Cables of a robot arm pass through the hollow input shaft of its shoulder reducer, which spins at up to about 1400 rev/min. This part stands still between them and the shaft. Lengths count from the outer face of the reducer's end wall, into the shaft.

- End wall: 10 mm thick, with a 45 mm hole. It doesn't turn and has no threads.
- Shaft: bore 48 mm, ending at 169.7 mm.
- Cables and a tube of 9, 6, 6 and 6 mm lie side by side, 29 mm wide in all, and bend away beyond the shaft's end.
- They twist and rub a little with each stroke; no wear dust, no sharp edges.
- Nothing may touch the shaft.
- It must go in from the wall's side, without tools.
- 300 a year.

A still tube needs a low-friction material that cables can rub on and that gives enough to snap in. Acetal does both. It is turned from tube, which suits 300 a year.

It is held by the end wall alone. A collar 51 mm across and 3 mm thick stops against the outer face. Behind the wall, at 10.2 mm, a barb stands out 0.37 mm beyond the hole's edge. Its front is tapered, so that the sleeve can be pushed in until the barb springs out. For that the barb must shrink by 0.74 mm across, and as a closed ring it would take about 5 kN, which no hand gives. So two crossed slots, milled from the collar's end, part it into four fingers. They are 2 mm wide and end 40 mm from the wall's outer face, and about 80 N will do. In the hole it measures 45.04 mm and sits without rattle.

Beyond the wall the tube is 44 mm outside, 2 mm clear of the shaft all round. The fingers let it lean until collar and barb both bear, which takes up 0.2 mm of play across 45 mm: 0.8 mm at the far end, 171 mm away. Its 38 mm bore takes the 29 mm row of lines and leaves a wall of 3 mm.

It ends at 171 mm, just over 1 mm past the shaft, so a cable that bends away there touches acetal and not the spinning edge. The lines rub on both mouths of the bore and across the slots, and sharp corners there would shave them. So the mouths are rounded to 1.5 mm and the slots' inner edges to 0.5 mm, and the collar's rim has a chamfer of 1 mm. The slots' outer edges, which no line reaches, are only deburred.

The part in FreeCAD (millimetres):

```python
"""Shoulder sleeve."""

import math
import FreeCAD as App
import Part
from FreeCAD import Vector


def turned(*points):
    """A round piece from its half section (r, z)."""
    outline = [Vector(r, 0, z) for r, z in points]
    face = Part.Face(Part.makePolygon(outline + outline[:1]))
    return face.revolve(Vector(0, 0, 0), Vector(0, 0, 1), 360)


MEDIUM = {"length": 76, "bore": 48}  # shoulders; the length counts from the output face
END_WALL = 10  # of a reducer, where a cable sleeve snaps in
SLEEVE_COLLAR, SLEEVE_BARB = 3, 0.35
SLEEVE_SLOT, SLEEVE_SLOT_END = 2, 40  # width of the slots between the fingers, and their end from the wall's outer face
SLEEVE_MOUTH, SLEEVE_EDGE = 1.5, 0.5  # rounding of the bore's mouths and of the slots' inner edges, where the lines rub
SLEEVE_BORE = 38


def sleeve_seat(gear):
    return gear["bore"] - 3


CIRCLIP_THICK, CIRCLIP_EDGE = 2, 4.5  # DIN 471 for the 60 mm shaft
CIRCLIP_PLAY = 0.15
SHAFT_END = CIRCLIP_THICK + CIRCLIP_PLAY + CIRCLIP_EDGE  # beyond the pulley
NARROW_BELT, PULLEY_RIMS = 20, 6
FIRST_BELT_Z = 74
SLEEVE_TIP = math.ceil(SHAFT_END) + 1


def sleeve_section():
    """It is pushed into its wall until the barb springs out behind."""
    reach = MEDIUM["length"] + FIRST_BELT_Z + (NARROW_BELT + PULLEY_RIMS) / 2
    bore, seat, length = SLEEVE_BORE / 2, sleeve_seat(MEDIUM) / 2 + 0.02, reach + SLEEVE_TIP
    wall, tip = END_WALL + 0.2, seat - 0.5
    return [
        (bore, -SLEEVE_COLLAR),
        (seat + 2, -SLEEVE_COLLAR),
        (seat + 3, 1 - SLEEVE_COLLAR),
        (seat + 3, 0),
        (seat, 0),
        (seat, wall),
        (seat + SLEEVE_BARB, wall),
        (seat + SLEEVE_BARB, wall + 1),
        (tip, wall + 4),
        (tip, length - 0.5),
        (tip - 0.5, length),
        (bore, length),
    ]


def make_shoulder_sleeve():
    """Two crossed slots part the wall's end into four fingers, which bend in as the barb passes the wall."""
    sleeve = turned(*sleeve_section())
    circles = [e for e in sleeve.Edges if isinstance(e.Curve, Part.Circle)]
    mouths = sorted(circles, key=lambda e: e.Curve.Radius)[:2]
    sleeve = sleeve.makeFillet(SLEEVE_MOUTH, mouths)

    x, y, end = -SLEEVE_SLOT_END, SLEEVE_SLOT / 2, SLEEVE_SLOT_END
    a, b = Vector(x, -y, -end), Vector(x, -y, end - y)
    c, d = Vector(x, y, end - y), Vector(x, y, -end)
    outline = Part.Wire([
        Part.makeLine(a, b),
        Part.Arc(b, Vector(x, 0, end), c).toShape(),
        Part.makeLine(c, d),
        Part.makeLine(d, a),
    ])
    slot = Part.Face(outline).extrude(Vector(2 * SLEEVE_SLOT_END, 0, 0))
    for angle in (45, -45):
        sleeve = sleeve.cut(slot.rotated(Vector(0, 0, 0), Vector(0, 0, 1), angle)).removeSplitter()

    # Of the straight edges, only those of the slots in the bore are about as long as the slots; the rounding runs on from them over the mouth
    edges = [e for e in sleeve.Edges if isinstance(e.Curve, Part.Line) and abs(e.Length - SLEEVE_SLOT_END) < 2]
    return sleeve.makeFillet(SLEEVE_EDGE, edges)


result = make_shoulder_sleeve()
Part.show(result)
```
